The lid of a robot's spring balancer guides the pull rod and takes the thrust of three nested springs. Datum: the face on which it lies, positive outward.

It is held by eight M8 threads on a 172 mm circle, in a ring 190 outside and 154 inside. A 35 mm rod slides through it by 245 mm, in two bought bushes of 35 x 39 x 30. The springs press from inside; their outside and inside diameters are 150/118, 112/88 and 83/65. Together they push with up to 14.5 kN, and still with 4.8 kN when the robot's arm stands upright and they are at their longest.

A guide that moves with the rod, inside the smallest spring, comes up to -131 in normal travel and to -87 in a crash. Grease inside, dust outside. 300 a year.

One turned piece can centre the rod, the springs and the barrel on the same axis. It is S235, since the stress is low: 14.5 kN between springs and screws bends the 16 mm flange with about 20 MPa.

A spigot of 153.9 mm centres the lid in the ring. Inside it are three seats, each 3 mm beyond the last. Their shoulders, of 116, 86 and 63 mm, stand 1 mm inside each spring and keep it from wandering.

The smallest shoulder runs on as a neck to -80. It carries the inner bush, so the two bushes' middles are 66 mm apart and hold the rod straight; it also keeps the inner spring from bowing. It ends 7 mm short of where the moving guide arrives in a crash. The neck's end is rounded by 8 mm, so the coils slide over it. There is no wiper: only the outer bush's close fit keeps dust out.

Without a warning, the lid can hurt whoever undoes its screws. These reach 9 mm into the ring, and when they come free the springs still push with over 4 kN and throw the lid off. So its outer face is engraved between bush and screws, in letters just over 6 mm high: "SPRINGS UNDER LOAD" on one side of the bush, and "OPEN ONLY IN A PRESS" on the other. The letters are 0.5 mm deep, so that paint doesn't hide them.

CAD program (build123d, mm):

```python
"""Barrel lid."""

import math
from collections import namedtuple
from build123d import *

X, Y, Z = Vector(1, 0, 0), Vector(0, 1, 0), Vector(0, 0, 1)
CUT = Mode.SUBTRACT
LEAD = 0.8  # lead-in chamfer of bores and spigots
BARREL_D = 170
BARREL_WALL = 8
BARREL_BORE = BARREL_D - 2 * BARREL_WALL
RING_D = 190
LID_T = 16
LID_CIRCLE = 172
GUIDE_BUSH = (39, 30)
GUIDE_LENGTH = 96
Spring = namedtuple("Spring", "wire outer coils free hand")
SPRINGS = {"Outer spring": Spring(16, 150, 13, 658, "right"), "Middle spring": Spring(12, 112, 17.5, 655, "left"), "Inner spring": Spring(9, 83, 23.5, 644, "right")}
THREADS = {3: (0.5, 3.4, 5.5, 2.5), 4: (0.7, 4.5, 7, 3), 5: (0.8, 5.5, 8.5, 4), 6: (1, 6.6, 10, 5), 8: (1.25, 9, 13, 6), 10: (1.5, 11, 16, 8),
           12: (1.75, 13.5, 18, 10), 16: (2, 17.5, 24, 14), 20: (2.5, 22, 30, 17), 24: (3, 26, 36, 19)}


def polar(r, degrees):
    return r * math.cos(math.radians(degrees)), r * math.sin(math.radians(degrees))


def aim(at, along, x=None):
    """A place whose z points along a direction."""
    along = Vector(along)
    return Location(Plane(Vector(at), x_dir=x or (X if abs(along.X) < 0.9 else Y), z_dir=along))


def joined(arcs):
    """A face inside corners (one point) and arcs (three points), with straight lines between them."""
    edges = []
    for arc, following in zip(arcs, [*arcs[1:], arcs[0]]):
        if len(arc) == 3:
            edges.append(Edge.make_three_point_arc(*arc))
        if (arc[-1] - following[0]).length > 1e-5:
            edges.append(Edge.make_line(arc[-1], following[0]))
    face = Face(Wire(edges))
    return face if face.normal_at().Z > 0 else -face


def outline(corners):
    """A polygon of corners (x, y), or (x, y, radius) where they are rounded."""
    points, arcs = [Vector(*c[:2]) for c in corners], []
    for k, corner in enumerate(corners):
        here = points[k]
        if len(corner) == 2:
            arcs.append([here])
            continue
        back, on = (points[k - 1] - here).normalized(), (points[(k + 1) % len(points)] - here).normalized()
        half, r = math.acos(back.dot(on)) / 2, corner[2]
        arcs.append([here + back * r / math.tan(half), here + (back + on).normalized() * (r / math.sin(half) - r), here + on * r / math.tan(half)])
    return joined(arcs)


def turned(profile, at=(0, 0, 0), along=Z):
    """A solid of revolution of (radius, height) corners."""
    return Solid.revolve(Plane.XZ * outline(profile), 360, Axis.Z).moved(aim(at, along))


def broken(profile, size=0.5):
    """An anticlockwise profile with its outer edges chamfered."""
    points, result = [Vector(*c[:2]) for c in profile], []
    for k, corner in enumerate(profile):
        back, on = points[k - 1] - points[k], points[(k + 1) % len(points)] - points[k]
        if len(corner) == 2 and corner[0] > 0 and on.normalized().cross(back.normalized()).Z > 0.99 and min(back.length, on.length) > 2.2 * size:
            result += [tuple(points[k] + way.normalized() * size)[:2] for way in (back, on)]
        else:
            result.append(corner)
    return result


Holes = namedtuple("Holes", "at along d depth through tap sink spot reamed", defaults=(False, None, None, None, False))


def circle(d, count, at=(0, 0, 0), along=Z, start=0):
    return [(aim(at, along) * Pos(*polar(d / 2, start + 360 * k / count))).position for k in range(count)]


def clear(at, along, size, through, sunk=False, spot=None):
    sink = (THREADS[size][2] + (1 if size < 8 else 2), size + 0.5) if sunk else None
    return Holes([Vector(p) for p in at], Vector(along), THREADS[size][1], through, True, None, sink, spot)


def drilled(*groups):
    """The metal that groups of holes take away."""
    solids = []
    for holes in groups:
        r, steps = holes.d / 2, []
        if holes.spot:
            steps += [(holes.spot[0] / 2, -holes.spot[1]), (holes.spot[0] / 2, 0)]
        if holes.sink:
            steps += [(holes.sink[0] / 2, 0), (holes.sink[0] / 2, holes.sink[1]), (r, holes.sink[1])]
        elif holes.tap:
            steps += [(holes.tap[0] / 2, 0), (holes.tap[0] / 2, holes.tap[2]), (r, holes.tap[2])]
        else:
            steps += [(r, 0)]
        if holes.tap and holes.tap[2] == holes.depth:
            steps[-1] = (0, holes.depth)
        else:
            steps += [(r, holes.depth), (0, holes.depth + (0 if holes.through else 0.6 * r))]
        tool = turned([(0, steps[0][1]), *steps])
        solids += [tool.moved(aim(p, holes.along)) for p in holes.at]
    return solids


def lathed(profile, *holes):
    """A turned piece and the holes drilled in it."""
    with BuildPart() as piece:
        revolve(Plane.XZ * outline(profile), Axis.Z)
        if holes:
            add(drilled(*holes), mode=CUT)
    return piece.part


LID_SPIGOT = 4
SPRING_STEP = 3
OUTER_PILOT, MIDDLE_PILOT, INNER_PILOT = (s.outer / 2 - s.wire - 1 for s in SPRINGS.values())
LID_PROFILE = broken([(GUIDE_BUSH[0] / 2, LID_T - GUIDE_LENGTH), (INNER_PILOT, LID_T - GUIDE_LENGTH, 8),
                      (INNER_PILOT, -LID_SPIGOT - 2 * SPRING_STEP), (MIDDLE_PILOT, -LID_SPIGOT - 2 * SPRING_STEP), (MIDDLE_PILOT, -LID_SPIGOT - SPRING_STEP),
                      (OUTER_PILOT, -LID_SPIGOT - SPRING_STEP), (OUTER_PILOT, -LID_SPIGOT),
                      (BARREL_BORE / 2 - 0.05, -LID_SPIGOT), (BARREL_BORE / 2 - 0.05, 0), (RING_D / 2, 0), (RING_D / 2, LID_T), (GUIDE_BUSH[0] / 2, LID_T)], LEAD)
LID_HOLES = clear(circle(LID_CIRCLE, 8, (0, 0, LID_T), start=22.5), -Z, 8, LID_T)
WARNING = ("SPRINGS UNDER LOAD", "OPEN ONLY IN A PRESS")  # one line on each side of the bush
WARNING_Y, FONT_SIZE, ENGRAVING = 45, 8.7, 0.5  # from the axis to a line's middle; capitals are just over 6 high; depth

with BuildPart() as lid:
    add(lathed(LID_PROFILE, LID_HOLES))
    with BuildSketch(Plane.XY.offset(LID_T)):
        for way, line in zip((1, -1), WARNING):
            with Locations((0, way * WARNING_Y)):
                Text(line, FONT_SIZE)
    extrude(amount=-ENGRAVING, mode=CUT)

result = lid.part
```
